Body of the electrical enclosure on a vineyard machine: back, top and bottom. Separate end plates and a lid close the rest. The whole must reach IP65 and shed the drivers' heat.

- Datum: centre of the back. The lid fits over a front edge 500 × 340 mm.
- Four rubber mounts behind, M8, at ±222 mm across and ±140 mm up.
- Contents: twelve units, a relay and a circuit board, together 84,000 mm² of back area. The units have M5 threads in their backs.
- The relay on its rail stands 122 mm off the back. The board, 110 × 120 mm, sits on six press-in standoffs with 4.2 mm seats.
- Cable glands: four M25 and eight M20 below, two M25 and three M20 above.
- Depth at most 170 mm.
- Shaken by tracks.
- 20 a year; the inner layout is free.

Fewest seams means fewest leaks, so back, top and bottom are one sheet with two folds, and only the ends are welded in. Aluminium 5052 folds and welds well, doesn't rust and spreads the drivers' heat. At 3 mm it holds the screws of twelve shaken units.

The box is 500 × 340 × 140 mm. The relay reaches 125 mm from the outside of the back, which leaves 15 mm to the edge. The contents cover half of the 170,000 mm² back; the rest is for thick leads and their bends.

All the glands lie in one row in each folded wall, 25 mm from the back, so that their nuts clear the fold. Their holes are 20.3 and 25.3 mm. Units, rail, standoffs and mounts have holes straight through the back, which are sealed at assembly. All holes are laser-cut in the flat sheet, so twenty boxes need no drilling jig.

The part in build123d (millimetres):

```python
"""Control box."""

from functools import cache
from build123d import *

SIDES = (-1, 1)
CLEAR = {3: 3.4, 4: 4.5, 5: 5.5, 6: 6.6, 8: 9, 10: 11, 12: 13, 16: 17}  # clearance holes, ISO 273
LIFT_CABLE_X = 16
BOX = (500, 340, 140)
BOX_T = 3
BOX_MOUNT = (222, 140)
BOX_MOUNTS = [(i * BOX_MOUNT[0], k * BOX_MOUNT[1]) for k in SIDES for i in SIDES]
GLAND_Z = 25  # from the box's back
PAWL_GLANDS = {-1: -185, 1: -222}  # x of two M20 glands, both in the bottom wall; the seal of each has holes for three leads
GLANDS = {25: [(-100, -1), (100, -1), (182, -1), (222, -1), (20, 1), (184, 1)], 20: [(-63, -1), (63, -1), (-LIFT_CABLE_X, -1), (LIFT_CABLE_X, -1), (145, -1), (-145, -1), *[(x, -1) for x in PAWL_GLANDS.values()], (-204, 1), (-150, 1), (-78, 1)]}  # x, and bottom or top wall
UNITS = {  # size, places in the box, screws
    "Traction controller": ((110, 100, 55), [(87, -65), (-87, -65)], [(i * 45, k * 40) for i in SIDES for k in SIDES]),
    "Motor driver": ((60, 90, 36), [(200, -65), (0, -65), (200, 55)], [(0, -35), (0, 35)]),
    "Contactor": ((56, 56, 62), [(-35, 35), (35, 35)], [(-19, 0), (19, 0)]),
    "Fuse holder": ((90, 32, 40), [(20, 112)], [(-35, 0), (35, 0)]),
    "Bus bar": ((56, 30, 40), [(184, 132)], [(-18, 0), (18, 0)]),
    "Fuse block": ((80, 110, 40), [(118, 55)], [(0, -45), (0, 45)]),
    "Converter": ((70, 120, 40), [(-190, -66)], [(0, -50), (0, 50)]),
    "Radio receiver": ((70, 36, 28), [(-78, 128)], [(-25, 0), (25, 0)]),
}
RELAY_AT = (-94, 50)
DIN_SCREWS = (-18, 18)
BOARD_AT = (-178, 60)
BOARD_HOLES = [(i * 50, k * 55) for i in SIDES for k in (-1, 0, 1)]


def outline(*corners):
    """A face through corners (x, y), or (x, y, radius) where they are rounded."""
    with BuildSketch(mode=Mode.PRIVATE) as face:
        Polygon(*[corner[:2] for corner in corners], align=None)
        for x, y, radius in [corner for corner in corners if len(corner) > 2]:
            fillet(face.vertices().sort_by_distance((x, y, 0))[0], radius)
    return face.sketch


def oblong(x0, x1, y0, y1, radius=None):
    return outline(*[(x, y, radius) if radius else (x, y) for x, y in ((x0, y0), (x1, y0), (x1, y1), (x0, y1))])


def drill(d, depth, *places):
    """Holes down the z of each place."""
    with Locations(*places):
        Cylinder(d / 2, depth, align=(Align.CENTER, Align.CENTER, Align.MAX), mode=Mode.SUBTRACT)


def bend(plane, start, end, angle, t, radius):
    """Axis of a bend along the edge from start to end of a sheet on the plane, and the plane of the flange, which lies to the left of that edge."""
    a, way = plane.from_local_coords(start), (plane.from_local_coords(end) - plane.from_local_coords(start)).normalized()
    axis = Axis(a + plane.z_dir * (t + radius if angle > 0 else -radius), way)
    swing = lambda v: v.rotate(Axis((0, 0, 0), way), angle)
    return axis, Plane(axis.position + swing(a - axis.position), x_dir=way, z_dir=swing(plane.z_dir))


def fold(start, end, angle, t, leg, radius=None, plane=Plane.XY):
    """Folds a flange up (or down, at a negative angle) from an edge of the sheet. leg is its straight length or its face; gives the flange's plane."""
    axis, flange = bend(plane, start, end, angle, t, radius or t)
    a, b = plane.from_local_coords(start), plane.from_local_coords(end)
    revolve(Face(Wire.make_polygon([a, b, b + plane.z_dir * t, a + plane.z_dir * t])), axis if angle > 0 else axis.reverse(), abs(angle))
    extrude(flange * (leg if isinstance(leg, Sketch) else oblong(0, (b - a).length, 0, leg)), t, dir=flange.z_dir)
    return flange


def facing(point, way):
    """A place whose z points along way."""
    return Location(Plane(point, z_dir=way))


def unit_screws(name):
    return [(x + dx, y + dy) for x, y in UNITS[name][1] for dx, dy in UNITS[name][2]]


def gland_places(size):
    return [facing((x, wall * BOX[1] / 2, GLAND_Z), (0, wall, 0)) for x, wall in GLANDS[size]]


STANDOFFS = [(BOARD_AT[0] + x, BOARD_AT[1] + y) for x, y in BOARD_HOLES]


@cache
def make_control_box():
    """Back, top and bottom; the two ends are welded in, tight all round."""
    x, y = BOX[0] / 2, BOX[1] / 2 - 2 * BOX_T
    with BuildPart() as box:
        extrude(oblong(-x, x, -y, y), BOX_T)
        for side in SIDES:
            fold(*[(-x, side * y), (x, side * y)][::side], 90, BOX_T, BOX[2] - 2 * BOX_T)
        drill(CLEAR[5], BOX_T, *[(RELAY_AT[0] + x, RELAY_AT[1], BOX_T) for x in DIN_SCREWS])
        drill(CLEAR[8], BOX_T, *[(x, y, BOX_T) for x, y in BOX_MOUNTS])
        drill(CLEAR[5], BOX_T, *[(x, y, BOX_T) for name in UNITS for x, y in unit_screws(name)])
        drill(4.2, BOX_T, *[(x, y, BOX_T) for x, y in STANDOFFS])
        for size in GLANDS:
            drill(size + 0.3, BOX_T, *gland_places(size))
    return box.part


result = make_control_box()
```
